- Two of these form the upright hinge on which a wall-mounted cable reel swivels by hand, 90° each way.
- Measured inward from the bracket arm's outer face, with the reel midway between the arms: the arm is 5 mm thick with a 10.5 mm hole; a washer 2.5 mm thick with a 10.5 mm bore follows, with 0.5 mm of play; the reel's plastic block starts at 8 mm and has a 10 mm bore that ends at 28 mm.
- An M4 screw crosses the block's bore at right angles, 15.5 mm in. It is there to keep the pin, which turns with the reel.
- The fitter pushes the pin in from outside and can't see the screw's path once it is in.
- Side load at the arm: 280 N. The washers carry the weight.
- Indoors, with drips; the outer end is in view.
- 40,000 a year.

Since the M4 screw must find its way through a hole that nobody can see, the head has a screwdriver recess, 1.6 x 8 mm, in line with the cross hole. The fitter turns the recess to point along the screw.

The shank is 9.9 mm, for the 10 mm bore, and 25 mm long, so it stops short of the bore's end. The cross hole is 4.5 mm and lies 16.3 mm under the head, which leaves the head 0.8 mm off the arm with the reel midway. A gap of 0.3 mm would be 0.2 mm too little: the reel settles 0.5 mm onto its lower washer, so the upper pin's head would land on the arm and might take weight meant for the washer. To fit a pin, the fitter holds the reel away from that arm, pushes the head home and draws it back 0.3 mm, which brings the hole in line with the screw. The head is 15 mm across, too big for the 10.5 mm hole, and rounded where hands touch it.

Stress is moderate. Even with the full 13 mm lever from the arm's middle to the cross hole, and the load along that hole, 280 N gives 3.6 N·m over about 32 mm³, or 115 MPa. Soft cold-heading steel is enough. At 40,000 a year the pin is headed from wire with its recess, cross drilled, tumbled and zinc plated.

The part in CadQuery (millimetres):

```python
"""Pivot pin. The pivot screw passes through its cross hole and keeps it in. A screwdriver recess lies in line with that hole.

Z = 0 is the head's underside, 0.8 mm outside the arm's outer face, and Z points outward.
ARM_Y, PIN_Y and PIVOT_SCREW_Y are measured from the reel's middle.
"""

import cadquery as cq

PLAY = 0.3
SETTLE = 0.5  # the reel drops so far onto its lower washer
M4_HOLE = 4.5
BAR_T = 5
ARM_Y = 160
PIN_D, PIN_L, PIN_HEAD, PIN_Y = 10, 25, (15, 3.5), ARM_Y + BAR_T + SETTLE + PLAY
PIN_RECESS = (1.6, 8, 2)
PIVOT_SCREW_Y = 149.5

head = (
    cq.Workplane("XY")
    .circle(PIN_HEAD[0] / 2)
    .extrude(PIN_HEAD[1])
    .faces(">Z")
    .edges()
    .fillet(1.5)
)
shank = (
    cq.Workplane("XY")
    .circle(PIN_D / 2 - 0.05)
    .extrude(-PIN_L)
    .faces("<Z")
    .edges()
    .chamfer(0.6)
)
recess = (
    cq.Workplane("XY", origin=(0, 0, PIN_HEAD[1]))
    .rect(PIN_RECESS[0], PIN_RECESS[1])
    .extrude(-PIN_RECESS[2])
)
cross_hole = (
    cq.Workplane("XZ", origin=(0, 0, PIVOT_SCREW_Y - PIN_Y))
    .circle(M4_HOLE / 2)
    .extrude(PIN_D / 2, both=True)
)

result = head.union(shank).cut(recess).cut(cross_hole)
```
